The load deck of an off-road carrier is a plywood panel on a welded aluminium frame, 1,800 mm long and 1,500 wide outside. This member forms one long edge, above the wheels.

Heights are from the frame's underside, positions from the deck's centre.
- Wheels are slid out beneath the member, with their crowns 2.5 mm below its underside; nothing may hang lower.
- The panel's 8 mm lip rests on the member at height 40. Inside it the panel drops to height 30 and ends 729 mm from the centre line.
- Two outriggers, 20 wide and 30 high, meet its inner face 300 mm each side of the middle, flush underneath.
- End members cross at both corners and will take the same section.
- Worst load: a person dropping onto the edge, 4 kN, between an outrigger and a corner.
- Low mass matters. Mud and rain.
- 20 a year.

From an outrigger to the corner is 590 mm. I take box tube in 6061-T6, 20 wide, 40 high and 2 mm thick, which fits the 21 mm beside the panel and reaches its lip.

Its section modulus is 2.1 cm³. Simply supported and alone, it would see 4,000 x 590 / 4 / 2,090 = 282 MPa, just over the alloy's 276. It runs on past the outrigger and is bonded to the panel, and both relieve it. But running on brings about a tenth of load times span to the outrigger's weld, 4,000 x 590 / 10 / 2,090 = 113 MPa for the tube alone, and welding leaves the alloy there a yield of only about 115. So I'd prove that edge with a load test, on a welded frame with its panel bonded on. A 30 mm high tube would see about 440 MPa.

The tube is sawn to 1,800 mm on its outer side and mitred at 45 degrees at both ends. The corner then closes without a cap and shows no open end. One 4 mm hole in the underside vents it during welding and drains it later.

CAD program (CadQuery, mm):

```python
"""Deck side tube. x runs along it and +y points outward; its origin is at mid-length in the middle of the section, 20 above the frame's underside and 740 from the deck's centre line."""

import cadquery as cq

LIGHT_W = 20
LIGHT_H = 40
VENT_D = 4  # lets the air out of a tube that welding would close
DECK_L = 1800
DECK_WALL = 2
DECK_CORNER = 3


def tube(w, h, wall, length, mitred=False, corner=None):
    """Box section along x, w wide and h high, cold-formed unless its corner radius is given; a mitred one is longest on its +y side."""
    corner = corner or 2 * wall
    outer = cq.Workplane("XY").box(length, w, h).edges("|X").fillet(corner)
    inner = cq.Workplane("XY").box(length, w - 2 * wall, h - 2 * wall).edges("|X").fillet(corner - wall)
    body = outer.cut(inner)
    if mitred:
        long, short = length / 2 + 1, length / 2 - w - 1
        body = body.intersect(
            cq.Workplane("XY")
            .polyline([(-long, w / 2 + 1), (-short, -w / 2 - 1), (short, -w / 2 - 1), (long, w / 2 + 1)])
            .close()
            .extrude(h, both=True)
        )
    return body


length = DECK_L

edge = tube(LIGHT_W, LIGHT_H, DECK_WALL, length, mitred=True, corner=DECK_CORNER)
edge = edge.cut(cq.Workplane("XY").circle(VENT_D / 2).extrude(-LIGHT_H))

result = edge
```
